- Closes the service opening in the sloping roof of an uncrewed boat, and carries its solar panels.
- Datum: the opening's centre, on the roof's surface; x across, v along.
- Opening: 860 x 2,120 mm. Round it runs a foam seal, 15 mm wide, from 10 mm outside the edge; it works at 10 mm high.
- M8 nuts with closed ends in the roof, with 10 mm spacers above them: at x ±488, v -1,130.5, -724.9, -319.3, 86.3, 491.9, 897.5 and 1,082.5; at x ±170, v ±1,130.5.
- Five cross beams, 4.76 mm thick, join its underside at v -724.9 to 897.5, 405.6 mm apart.
- Two flexible panels, 800 x 1,050 mm, are glued on top, centred at v ±540, each with a 6 mm lead going down at its centre.
- A person of 800 N may kneel on it. Rain, spray, sun. Two people lift it off. Six a year.

Weight matters, since people lift it, so I use 2.28 mm 5052-H32 sheet and let the beams carry the kneeling person. Between beams the skin may dish under a knee, which is to be tested.

The sheet is laser cut and folded into a shallow pan of 1,030 x 2,315 mm, which covers the outermost screws with about 27 mm to spare. All four edges turn down 9.5 mm. That stiffens the rim, shields the foam from spray and sun, and stops 0.5 mm above the roof so that the spacers, not the lips, set the height.

The lips end 5.6 mm short of each corner, so the folds don't collide and the corners need no weld.

Eighteen 9 mm holes match the M8 nuts. They all lie outside the seal, so a leaking screw wets only the roof. Two 12 mm holes pass the panels' leads. They lie inside the seal, under the panels, whose glue keeps the rain out. Bare laser-cut edges can chafe through a lead that sways, so these are broken by 0.5 mm on both faces, and the 3 mm gap round each lead is filled from below with polyurethane sealant once the panels are glued on.

The model, in CadQuery:

```python
"""Roof lid. z = 0 is the sheet's underside, 10 mm above the roof's surface; y is the brief's v."""

import cadquery as cq


def both(points):
    """Points on the starboard side, then their twins to port."""
    return [(s * p[0], *p[1:]) for s in SIDES for p in points]


SIDES = (1, -1)  # starboard, port
COVER_T = 2.28
CLEAR = {3: 3.4, 4: 4.5, 5: 5.5, 6: 6.6, 8: 9, 16: 16.27}  # clearance holes
LID_W = 1030
LID_V = (15, 2330)
LID_GAP = 10
LID_L, LID_MID = LID_V[1] - LID_V[0], sum(LID_V) / 2
KNOB_X, LID_END_X, KNOB_V = 488, 170, [v - LID_MID for v in (42, 2070, 2255)]
KNOBS = both([(KNOB_X, v) for v in KNOB_V])
LID_BEAM_V = [KNOB_V[0] + k * (KNOB_V[1] - KNOB_V[0]) / 5 for k in range(1, 6)]
LID_SCREWS = both([(KNOB_X, v) for v in LID_BEAM_V[:-1]] + [(LID_END_X, s * KNOB_V[0]) for s in SIDES])
SOLAR_V = (-540, 540)
EDGE_BREAK = 0.5  # on the edges that the leads pass


def folded(width, length, t, r, lip):
    """A sheet of thickness t, folded down to z = lip along both long sides with inside radius r."""
    base = cq.Workplane("XY", origin=(0, 0, lip))
    on_base = (True, True, False)
    outside = base.box(width, length, t - lip, centered=on_base).edges(">Z and |Y").fillet(r + t)
    inside = base.box(width - 2 * t, length, -lip, centered=on_base).edges(">Z and |Y").fillet(r)
    return outside.cut(inside)


t, flat, lip = COVER_T, 2 * COVER_T + 1, 0.5 - LID_GAP
sides = folded(LID_W, LID_L - 2 * flat, t, t, lip)
ends = folded(LID_L, LID_W - 2 * flat, t, t, lip).rotate((0, 0, 0), (0, 0, 1), 90)

result = (
    sides.union(ends)
    .faces(">Z")
    .workplane(origin=(0, 0, 0))
    .pushPoints(KNOBS + LID_SCREWS)
    .hole(CLEAR[8])
    .faces(">Z")
    .workplane(origin=(0, 0, 0))
    .pushPoints([(0, v) for v in SOLAR_V])
    .hole(12)  # solar leads, each set in sealant
    .edges("%CIRCLE")
    .filter(lambda edge: edge.radius() > 5)  # only the leads' holes are so wide
    .chamfer(EDGE_BREAK)
)
```
